Inside a cable gland on a small motor, something must seal the cable and hold it against a tug when the nut is tightened. Design that piece.

The cable's jacket is round, 6.2 mm. The gland's neck ends in a flat ring with a 6.7 mm hole; take this face as zero. The nut has a plain bore of 8.9 mm at its narrowest. When it is tight, its M10 x 1 thread still surrounds the first 1.6 mm from the neck; its conical seat begins at 4.0 mm from the neck, at the bore's wall, and ends at 4.6 mm, where a 6.5 mm hole lets the cable out.

Expect dust, splashed water, some oil and up to 88 °C. It has to slide along the jacket by hand during assembly and must survive being undone for a change of cable. 10,000 a year.

Oil and 88 °C point to NBR, pressed in a simple two-plate mould.

The outside is 8.8 mm. The jacket stretches it to about 8.95 mm, so it enters the nut's 8.9 mm bore with a light push. The tight nut leaves about 20 mm³ less room than the bush's 160 mm³ of rubber. The grooves of the nut's thread can take about 11 mm³ of that; the rest presses inward. The 6 mm bore is 0.2 mm smaller than the jacket, so the bush already touches all round before tightening, yet still slides with a push.

One end is flat for the neck. The other is a cone with the same slope as the nut's seat, so the nut bears on nearly the whole end. The bush is 4.6 mm long at its outside, against 4.0 mm of room. That is about 0.6 mm of squeeze all over the seat, which presses the rubber onto the jacket for both the seal and the grip.

The part in build123d (millimetres):

```python
"""Gland bush."""

from build123d import *

BUSH_OD = 8.8
BUSH_ID = 6
BUSH_L = 4.8


def outline(corners, plane=Plane.XY):
    """A sketch through corners (x, y) or (x, y, radius)."""
    with BuildSketch() as sketch:
        Polygon(*[corner[:2] for corner in corners], align=None)
        for x, y, radius in (corner for corner in corners if len(corner) == 3):
            fillet(sketch.vertices().sort_by_distance((x, y, 0))[0], radius)
    face = sketch.sketch.face()
    return plane * (face if face.normal_at().Z > 0 else -face)


def section(corners):
    """Half a section, as (radius, z), to revolve about z."""
    return outline(corners, Plane.XZ)


with BuildPart() as bush:
    revolve(section([(BUSH_ID / 2, 0), (BUSH_OD / 2, 0), (BUSH_OD / 2, BUSH_L - 0.2), (BUSH_ID / 2, BUSH_L + 0.5)]), Axis.Z)

result = bush.part
```
